The lower jaw of a toy orangutan closes the muzzle from below and holds the whole head on the body. Datum: muzzle centre; x rearward, y sideways, z up, in mm.

The upper half continues an ellipsoid with half axes 18, 23.4 and 15.8. It meets the jaw along a smiling line: z -0.1 at x -16.5, -1.6 at x -8, and 2.3 at x 13.5. Its six pegs, Ø1.9, reach from z -1.8 down to -5, at -12.2/±5, 0.2/±15.5 and 10.4/±11.

Two neck posts, 3 along x and 5.6 wide, come up from below at 9.4/±3.5 and end at z -3.3. The chest is a plane through x 5.7, z -13.5, rising 47° rearward. Its lower front edge is rounded to a radius of 6, and comes no farther forward than x 6.7. Gears of radius 7.3 turn about x 20.4, z -6.5, within y ±7.5.

A finger presses 20 N on the muzzle. Everything is pushed together by hand. Moulds open straight. 100,000 a year.

This jaw is a shell of 1.3 mm that continues the upper half's ellipsoid, in moulded ABS. Its edge follows the smile, with a bevel that widens from 0.45 to 0.8 mm toward the front, so the mouth reads as a line and a small mismatch doesn't show.

Six sockets of 3.9 mm take the pegs. They open upward and the neck's two slots open downward, so both are formed by a mould that opens along z. Behind x 4 the smile climbs above z 0, where an inside that followed the ellipsoid would lean up to 0.2 mm over the core. So from z -1 to the lip the inside rises straight, with 1° of draft, which leaves 0.6 mm at the rear lip's edge.

The slots have sleeves of 1.2 mm and flare toward the posts, which helps the head find them. Crush ribs on both broad faces grip the last 4.4 mm of each post. The rear is cut to the chest's slope with 0.1 mm of play: under a finger's 20 N the jaw settles on the chest.

Behind x 12.4 a notch 16.4 mm wide leaves 0.7 mm in front of the gears.

CAD program (CadQuery, mm):

```python
"""Lower muzzle."""

import math
import cadquery as cq


def polar(length, angle):
    return cq.Vector(length * math.cos(math.radians(angle)), length * math.sin(math.radians(angle)))


WALL = 1.3
DRAFT = 1.0
LEAD_IN = 0.3
PEG_D = 1.9
SOCKET_D = 3.9
PLAY, CRUSH, CRUSH_ANGLE, CRUSH_RAMP = 0.1, 0.05, 60, 0.7
TORSO = [(-12.8, 1.8, 6, 5.5, 0), (-7.8, -11.2, 12, 6.5, 0), (3.8, -21.2, 10, 2, 0), (54.2, -24.2, 5, 0, 0),
         (64, -8.2, 6, 0, 0), (36.6, 8.1, 140, 0, 0), (19.6, 15.3, 70, 0, 0), (2.8, 18.4, 7, 2, 0.5)]
CHEST_ANGLE = math.degrees(math.atan2(TORSO[-1][1] - TORSO[0][1], TORSO[-1][0] - TORSO[0][0]))
NECK_OPENING_HALF = 8.2
NECK_X = -9.1
NECK_OUT = 3.5
NECK_THICK = 3
NECK_WIDTH = 5.6
NECK_TOP = 12
MUZZLE_AT, MUZZLE = cq.Vector(-18.5, 15.3), (18, 23.4, 15.8)
SMILE = [(-20, 0.4), (-16.5, -0.1), (-12.8, -1), (-8, -1.6), (0, -1.4), (4.5, 0.2), (9, 1.9), (13.5, 2.3), (20, 2.3)]
LIP, FRONT_LIP, CHEST_PLAY, THROAT_X, GEAR_NOTCH_X = 0.45, 0.8, 0.1, 6.4, 12.4
STRAIGHT = (-1, 3)  # the levels between which the inside rises straight, from just below the widest place to above the lip
MUZZLE_POSTS = [(x, side * y) for x, y in ((-12.2, 5), (0.2, 15.5), (10.4, 11)) for side in (1, -1)]
POST_JOINT = -1.8
SLOT_GRIP = 4.4
SLEEVE_WALL = 1.2
NECK_SLOTS = [(NECK_X - MUZZLE_AT.x, side * NECK_OUT, NECK_TOP - MUZZLE_AT.y, NECK_THICK, NECK_WIDTH, -1, (0,)) for side in (1, -1)]


def slope(angle):
    return math.tan(math.radians(angle))


def turned(*profile):
    """A solid about Z from (radius, z) points that run from one end to the other."""
    points = [(0, profile[0][1]), *profile, (0, profile[-1][1])]
    return cq.Workplane("XZ").polyline(points).close().revolve(360, (0, 0, 0), (0, 1, 0))


def post(d, tip, root):
    """A round boss, d across at its tip, with draft."""
    return turned((d / 2, tip), (d / 2 + abs(root - tip) * slope(DRAFT), root))


def ribbed(hole, crests, mouth, floor):
    """A hole with V-shaped crush ribs along it, each with a ramp at the mouth. A crest is a place whose X points into the wall."""
    foot = 0.6
    way = math.copysign(1, floor - mouth)
    ramp = (
        cq.Workplane("XZ")
        .polyline([
            (-slope(30), mouth + way * (CRUSH_RAMP + 1)),
            ((CRUSH_RAMP + 1) * slope(30), mouth - way),
            (-slope(30), mouth - way),
        ])
        .close()
        .extrude(1, both=True)
    )
    rib = (
        cq.Workplane("XY", origin=(0, 0, mouth))
        .polyline([(0, 0), *((foot, side * foot * slope(CRUSH_ANGLE / 2)) for side in (-1, 1))])
        .close()
        .extrude(floor - mouth)
        .cut(ramp)
    )
    for crest in crests:
        hole = hole.cut(cq.Workplane(obj=rib.val().moved(crest)))
    return hole


def three_crests(across, first):
    return [cq.Location((0, 0, 0), (0, 0, 1), first + 120 * k) * cq.Location((across / 2 - CRUSH, 0, 0)) for k in range(3)]


def socket(mouth, floor, d=PEG_D, first=90):
    """A round seat with draft, whose three straight ribs grip a peg of that size."""
    radius, throat = d / 2 + PLAY, mouth + math.copysign(LEAD_IN, floor - mouth)
    hole = turned((radius + LEAD_IN * slope(30), mouth), (radius, throat), (radius - abs(floor - throat) * slope(DRAFT), floor))
    return ribbed(hole, three_crests(d, first), mouth, floor)


def ellipsoid(half_axes, inset=0):
    a, b, c = (half - inset for half in half_axes)
    sphere = cq.Solid.makeSphere(1, angleDegrees1=-90, angleDegrees2=90)
    return cq.Workplane(obj=sphere.transformGeometry(cq.Matrix([[a, 0, 0, 0], [0, b, 0, 0], [0, 0, c, 0]])))


def smile():
    """The mouth line, seen from the side."""
    return cq.Workplane("XZ").spline(SMILE, tangents=[(1, 0), (1, 0)])


def smile_height(x):
    """The level of the mouth line at x."""
    line = smile().val()
    low, high = 0.0, 1.0
    for _ in range(32):
        middle = (low + high) / 2
        if line.positionAt(middle).x < x:
            low = middle
        else:
            high = middle
    return line.positionAt((low + high) / 2).z


def lip(x):
    """The bevel on each lip, which is widest at the front."""
    return LIP + (FRONT_LIP - LIP) * min(max(-x / MUZZLE[0], 0), 1) ** 4


def beyond_smile(side):
    """All that lies above (1) or below (-1) the mouth line."""
    return (
        smile()
        .lineTo(60, SMILE[-1][1])
        .lineTo(60, 60 * side)
        .lineTo(-60, 60 * side)
        .lineTo(-60, SMILE[0][1])
        .close()
        .extrude(60, both=True)
    )


def chest(grow):
    """The room that the chest takes out of the muzzle."""
    start = cq.Vector(*TORSO[0][:2]) - MUZZLE_AT + polar(grow + CHEST_PLAY, CHEST_ANGLE + 90)
    throat = start + cq.Vector(1, slope(CHEST_ANGLE)) * (THROAT_X - grow - start.x)
    corners = [throat, throat + polar(10, 265), cq.Vector(40, throat.y - 10), throat + polar(30, CHEST_ANGLE)]
    return cq.Workplane("XZ").polyline([(p.x, p.y) for p in corners]).close().extrude(30, both=True)


def jaw_body(inset=0):
    return ellipsoid(MUZZLE, inset).cut(chest(inset))


def lipped(side):
    """One side of the muzzle as a solid, cut along the mouth line."""
    rings = []
    for grow, rise in ((-2, None), (-2, -2), (1.5, 1.5), (1.5, None)):
        points = []
        for angle in range(0, 360, 12):
            x, y = (half * f(math.radians(angle)) for half, f in zip(MUZZLE, (math.cos, math.sin)))
            mouth = smile_height(x)
            scale_by = math.sqrt(1 - (mouth / MUZZLE[2]) ** 2) + (grow - lip(x)) / math.hypot(x, y)
            z = side * math.copysign(MUZZLE[2] + 2, grow) if rise is None else mouth + side * rise
            points.append(cq.Vector(x * scale_by, y * scale_by, z))
        ring = cq.Edge.makeSpline(points, periodic=True, parameters=list(range(len(points) + 1)))
        rings.append(cq.Wire.assembleEdges([ring]))
    return (
        ellipsoid(MUZZLE)
        .cut(beyond_smile(-side))
        .intersect(cq.Workplane(obj=cq.Solid.makeLoft(rings, True)))
    )


def funnel(slot, wall=0):
    """A slot that opens out toward the tongue that plugs into it, or the sleeve round that slot."""
    x, y, end, thick, width, way, _ = slot
    spread = 2 * (PLAY + wall + MUZZLE[2] * slope(DRAFT))
    return (
        cq.Workplane("XY", origin=(x, y, end + way * MUZZLE[2]))
        .rect(thick + spread, width + spread)
        .extrude(-way * MUZZLE[2], taper=DRAFT)
    )


def tongue_slot(slot):
    """That slot with crush ribs on both broad faces."""
    x, y, end, thick, _, way, ribs = slot
    crests = [
        cq.Location((x, y + at, 0), (0, 0, 1), face) * cq.Location((thick / 2 - CRUSH, 0, 0))
        for at in ribs for face in (0, 180)
    ]
    return ribbed(funnel(slot), crests, end + way * SLOT_GRIP, end)


# with draft, as the ellipsoid would lean over the core where the smile climbs
straight = (
    cq.Workplane("XY", origin=(0, 0, STRAIGHT[0]))
    .ellipse(*(half - WALL for half in MUZZLE[:2]))
    .workplane(offset=STRAIGHT[1] - STRAIGHT[0])
    .ellipse(*(half - WALL + (STRAIGHT[1] - STRAIGHT[0]) * slope(DRAFT) for half in MUZZLE[:2]))
    .loft()
)
inside = jaw_body(WALL)
room = inside.union(straight)
boss = post(SOCKET_D, POST_JOINT, -MUZZLE[2])
for x, y in MUZZLE_POSTS:
    room = room.cut(boss.translate((x, y, 0)))
for slot in NECK_SLOTS:
    room = room.cut(funnel(slot, SLEEVE_WALL))

part = lipped(-1).cut(chest(0)).cut(room)
seat = socket(POST_JOINT, -MUZZLE[2])
for x, y in MUZZLE_POSTS:
    part = part.cut(seat.translate((x, y, 0)).intersect(inside))
for slot in NECK_SLOTS:
    part = part.cut(tongue_slot(slot))

# clears the crown gear
gear_notch = cq.Workplane("XY", origin=(GEAR_NOTCH_X, 0, 0)).box(
    10, 2 * NECK_OPENING_HALF, MUZZLE[2], centered=(False, True, True)
)

result = part.cut(gear_notch)
```
